The last bellows on each digit of an air-driven glove needs an airtight end that also passes its push to a cap on the fingertip.

All positions run from the floor of the cap's socket:
- Socket: 7.4 mm deep, 11.2 mm across near the floor and 11.35 near the mouth. Over the last 0.4 mm its corner is bevelled to 10.3 mm across. The cap is ABS, and the joint is permanent.
- The bellows' neck begins at 4.2 mm and ends at 7.4 mm; about 0.7 mm further on, the first fold opens to 16.7 mm inside. The neck is an elastomer of 9.5 mm bore and 0.5 mm wall, may stay stretched by up to 8%, and will be glued.
- Stretched, the neck must still clear the socket.
- Air at 105 kPa pushes the end into the cap with about 15 N; at -50 kPa it pulls with 7 N.
- The neck must stay put while its glue cures.

Quantity: 100,000 a year.

ABS can be cemented to the ABS cap and moulds well at 100,000 a year. The plug is 9.8 mm long. Its rear half is 11.1 to 11.2 mm across and follows the socket's taper with 0.05 mm of cement all round. It stands on the socket's floor, so the push never loads the cement. Its end is bevelled to 9.9 mm, clear of the socket's corner.

The front half is a spigot of 10.1 mm, which stretches the neck by 6%. A groove 2.2 mm wide and 0.35 mm deep holds a ring of glue that the neck can't wipe off as it slides on. The mould splits along the spigot, and this ring seals across the parting line. Behind the neck's end a bead of 10.8 mm snaps out into the first fold and holds while the glue sets. The tip tapers to 8.6 mm to start the neck.

A blind bore of 6.8 mm keeps the walls near 1.7 mm round the spigot, so it doesn't sink. 1.6 mm is left as the end wall.

CAD program (CadQuery, mm):

```python
"""Tip plug. Shuts the last bellows; it is cemented into the tip cap.
x runs out of the cap's socket, whose floor lies at x = -3.9."""

import math
import cadquery as cq

DRAFT = 1
SPIGOT_D, SPIGOT_BEAD, SPIGOT_TIP, SPIGOT_L, LINK_BORE, LINK_STOP, CEMENT = 10.1, 10.8, 8.6, 5.9, 6.8, 0.6, 0.05
GLUE_X, GLUE_W, GLUE_D, GLUE_FLANK = 1.3, 1.6, 9.4, 0.3  # the floor of the glue groove round a spigot's shank
COLLAR_BORE = 11.3  # of the cap's socket, where the neck begins: it clears the neck, which the spigot stretches to 11.05
ANCHOR_L = 7
ROOT_END = 1.6
TIP_L = 9
COLLAR_R = COLLAR_BORE / 2
HALF_FOOT = ANCHOR_L / 2
GLUE_GROOVE = [(GLUE_X - GLUE_FLANK, SPIGOT_D / 2), (GLUE_X, GLUE_D / 2), (GLUE_X + GLUE_W, GLUE_D / 2), (GLUE_X + GLUE_W + GLUE_FLANK, SPIGOT_D / 2)]
SPIGOT = [(LINK_STOP / 2, COLLAR_R - CEMENT), (LINK_STOP / 2, SPIGOT_D / 2), *GLUE_GROOVE,
          (HALF_FOOT + 0.7, SPIGOT_D / 2), (HALF_FOOT + 1.1, SPIGOT_BEAD / 2), (SPIGOT_L, SPIGOT_TIP / 2)]
TIP_FLOOR = HALF_FOOT - TIP_L + ROOT_END


def socket_r(x):
    """The radius of the drafted socket in the tip cap."""
    return COLLAR_R + (x - LINK_STOP / 2) * math.tan(math.radians(DRAFT * 0.6))


def spigot_bore(floor):
    """The drafted bore of a spigot, from its tip in to floor along x."""
    tip = cq.Plane(origin=(SPIGOT_L, 0, 0), xDir=(0, 1, 0), normal=(-1, 0, 0))
    return cq.Workplane(tip).circle(LINK_BORE / 2).extrude(SPIGOT_L - floor, taper=0.5)


bore = spigot_bore(TIP_FLOOR + ROOT_END)
result = (
    cq.Workplane("XY")
    .polyline([(TIP_FLOOR, 0), (SPIGOT_L, 0), *reversed(SPIGOT),
               (TIP_FLOOR + 0.5, socket_r(TIP_FLOOR) - CEMENT), (TIP_FLOOR, COLLAR_R - 0.7)])
    .close()
    .revolve(360, (0, 0, 0), (1, 0, 0))
    .cut(bore)
)
```
